This hub passes a gearmotor's torque to the aluminium cap that closes and turns a rover's wheel: 15 N m in normal driving, 30 N m at peak, in both directions. All distances count from the motor's front face. The 12 mm shaft ends at 21 mm, and its 4 mm key, 1.5 mm proud, runs from 6.5 to 20 mm. A fixed axle end reaches to 4 mm. The cap has a locating recess 32 mm across and 2 mm deep, whose floor lies at 22 mm; the cap is 4 mm thick there, and around the hub it is open to 50 mm across. The cap is taken off for service by sliding it along the shaft. Eight a year.

The key decides the material. At 30 N m it pushes with about 4.5 kN on 20 mm² of keyway flank, or 220 MPa, and the direction changes whenever the rover reverses. Aluminium would soon hammer loose; 42CrMo4 won't.

The hub is turned, 32 mm across to fit the cap's recess, and 16 mm long. It then reaches from 6 to 22 mm, which covers the whole key and leaves 2 mm to the fixed axle. Both ends of the bore are chamfered, so it finds the shaft when the cap goes back on. The keyway is broached right through, 0.3 mm higher than the key.

Six M3 threads on a 25 mm circle hold the cap. At peak each carries 30 / (6 x 0.0125) = 400 N, which friction and the screws take together. They are 7 mm deep and start 30° from the keyway, so none of them weakens the wall above the key.

The part in build123d (millimetres):

```python
"""Drive hub. Z runs along the shaft, away from the motor, whose front face lies at z = 23."""

import math
from build123d import *

UP = Vector(0, 0, 1)
DOWN = -UP
LEAD_IN = 0.5
INCH_QUARTER = 6.35  # 1/4-20 UNC
PITCH = {1.8: 0.35, 2.5: 0.45, 3: 0.5, 4: 0.7, 5: 0.8, 6: 1, INCH_QUARTER: 1.27, 8: 1.25, 10: 1.5}


def ring(radius, count, start=0, z=0):
    """Points evenly spaced on a circle about Z."""
    return [Vector(radius, 0, z).rotate(Axis.Z, start + 360 * i / count) for i in range(count)]


def both(*values):
    return [side * v for v in values for side in (-1, 1)]


def at(origin=(0, 0, 0), z=UP, x=None):
    """The place at origin whose Z axis is z."""
    return Plane(origin, x_dir=x, z_dir=z).location


MOTOR_SHAFT = 12
MOTOR_KEY = 4
MOTOR_KEY_TO = 7.8
DRIVE_CIRCLE, HUB_CAP_OUT = 12.5, 49


def outline(points):
    """A face through (x, y) or (x, y, corner radius)."""
    corners, edges = [], []
    for before, p, after in zip(points[-1:] + points, points, points[1:] + points[:1]):
        v = Vector(*p[:2])
        a, b = (Vector(*before[:2]) - v).normalized(), (Vector(*after[:2]) - v).normalized()
        if len(p) > 2:
            half = math.radians(a.get_angle(b)) / 2
            corners.append((v + a * (p[2] / math.tan(half)), v + (a + b).normalized() * (p[2] / math.sin(half) - p[2]), v + b * (p[2] / math.tan(half))))
        else:
            corners.append((v, None, v))
    for (start, middle, end), following in zip(corners, corners[1:] + corners[:1]):
        if middle is not None:
            edges.append(Edge.make_three_point_arc(start, middle, end))
        if (following[0] - end).length > 1e-6:
            edges.append(Edge.make_line(end, following[0]))
    face = Face(Wire(edges))
    return face if face.normal_at().Z > 0 else -face


def chamfered(profile):
    """The corners of a turned profile; a third number is that corner's chamfer."""
    corners = []
    for before, p, after in zip(profile[-1:] + profile, profile, profile[1:] + profile[:1]):
        v = Vector(*p[:2])
        ends = [v + (Vector(*q[:2]) - v).normalized() * p[2] for q in (before, after)] if len(p) > 2 else [v]
        corners += [(e.X, e.Y) for e in ends]
    return corners


def turn(profile, mode=Mode.ADD):
    """Revolves a profile of (radius, z) about Z."""
    revolve(Plane.XZ * outline(chamfered(profile)), Axis.Z, mode=mode)


def block(x, y, z, mode=Mode.ADD, radius=0):
    """A box between pairs of coordinates, with its upright edges rounded."""
    corner = (radius,) if radius else ()
    extrude(Plane.XY.offset(z[0]) * outline([(x[i], y[j], *corner) for i, j in ((0, 0), (1, 0), (1, 1), (0, 1))]), z[1] - z[0], mode=mode)


def hole(points, way, steps):
    """Holes from each point along way; steps are (diameter, depth)."""
    section = [(0, steps[0][1]), *[(d / 2, depth) for d, depth in steps], *([(0, steps[-1][1])] if steps[-1][0] else [])]
    tool = Solid.revolve(Plane.XZ * outline(section), 360, Axis.Z)
    add([at(p, way) * tool for p in points], mode=Mode.SUBTRACT)


def tap(points, way, size, depth):
    """Blind threads; the core hole runs three pitches deeper."""
    core, end = size - PITCH[size], depth + 3 * PITCH[size]
    hole(points, way, [(size, 0), (size, depth), (core, depth), (core, end), (0, end + 0.3 * core)])


def keyway(width, to, span):
    """A broached keyway on the +x side of a bore along Z."""
    block((0, to), both(width / 2), span, Mode.SUBTRACT)


DRIVE_FACE = HUB_CAP_OUT - 4
DRIVE_HUB = [(MOTOR_SHAFT / 2, DRIVE_FACE - 16, LEAD_IN), (16, DRIVE_FACE - 16, LEAD_IN), (16, DRIVE_FACE, LEAD_IN), (MOTOR_SHAFT / 2, DRIVE_FACE, LEAD_IN)]

with BuildPart() as hub:
    turn(DRIVE_HUB)
    keyway(MOTOR_KEY, MOTOR_KEY_TO, (DRIVE_FACE - 16, DRIVE_FACE))
    tap(ring(DRIVE_CIRCLE, 6, 30, DRIVE_FACE), DOWN, 3, 7)

result = hub.part
```
